A small electronics module hangs behind a lab reactor. This piece closes its plastic case, carries its circuit board, and joins it to a bracket. Positions are from the case's middle.

- Case: 120 x 170 mm with 5 mm corners and an open back. Four bosses on 94 x 144 mm take 2.9 mm tapping screws with 5.5 mm heads.
- Board: 90 x 100 mm, centred 10 mm above the middle, with holes 4.5 mm in from its edges. It needs 8 mm of air behind it.
- Bracket: flat, 84 mm wide, lying against the outside up to 75 mm above the middle. Four M4 screws come through it on 60 x 134 mm, with no access from inside.
- Someone may push the front of the case with 80 N toward the bracket, 80 mm above the middle.
- At most 2 mm of depth is free for it. 400 a year.

The push presses the module against its bracket, so little reaches the screws: about 80 x 5 / 142 = 3 N on the lower pair. A flat sheet is enough. I take 1.2 mm stainless 304, laser-cut to the case's outline with the same 5 mm corners, and powder-coated.

Every joint is a hole in that sheet. Four of 5.4 mm take M4 clinch nuts for the bracket, since no hand can hold a nut inside a closed case. Four of 4.2 mm take M3 clinch standoffs 10 mm long, which start at the sheet's outer face and hold the board 8.8 mm off its inner one. Both must be the hardened kinds made for stainless sheet, since ordinary ones are too soft to clinch in 304. Four of 3.4 mm pass the case's tapping screws.

Those last holes lie 47 mm from the middle. The screw heads therefore clear the bracket's edge, at 42 mm, by 2 mm, and the bracket lies flat.

The model, in FreeCAD:

```python
"""Module back."""

import FreeCAD as App
import Part
from FreeCAD import Vector

COVER = 1.2
SIDES = (-1, 1)
CLEAR = {2: 2.4, 3: 3.4, 4: 4.5}
CLINCH = {3: 4.2, 4: 5.4}
BOARD_INSET = 4.5
MODULE = (120, 170, 40)
MODULE_BOSSES, MODULE_BOARD, MODULE_BOARD_Y = (94, 144), (90, 100), 10
MODULE_SCREWS = (60, 134)
Z = Vector(0, 0, 1)


def grid(w, h, x=0, y=0):
    return [(x + i * w / 2, y + j * h / 2) for j in SIDES for i in SIDES]


def pins(points, way, d, length):
    return [Part.makeCylinder(d / 2, length, Vector(*p), way) for p in points]


def on_level(points, z):
    return [(x, y, z) for x, y in points]


def board_holes(size, x=0, y=0):
    """One in each corner; a long board has two more halfway."""
    w, h = size[0] - 2 * BOARD_INSET, size[1] - 2 * BOARD_INSET
    return grid(w, h, x, y) + [(x, y + s * h / 2) for s in SIDES if w > 120]


MODULE_NUTS = grid(*MODULE_SCREWS)
MODULE_STANDOFFS = board_holes(MODULE_BOARD, 0, MODULE_BOARD_Y)

back = Part.makeBox(MODULE[0], MODULE[1], COVER, Vector(-MODULE[0] / 2, -MODULE[1] / 2, -COVER))
back = back.makeFillet(5, [e for e in back.Edges if e.BoundBox.ZLength > COVER / 2])
for points, d in ((grid(*MODULE_BOSSES), CLEAR[3]), (MODULE_NUTS, CLINCH[4]), (MODULE_STANDOFFS, CLINCH[3])):
    back = back.cut(pins(on_level(points, 0), -Z, d, COVER))

result = back
Part.show(result)
```
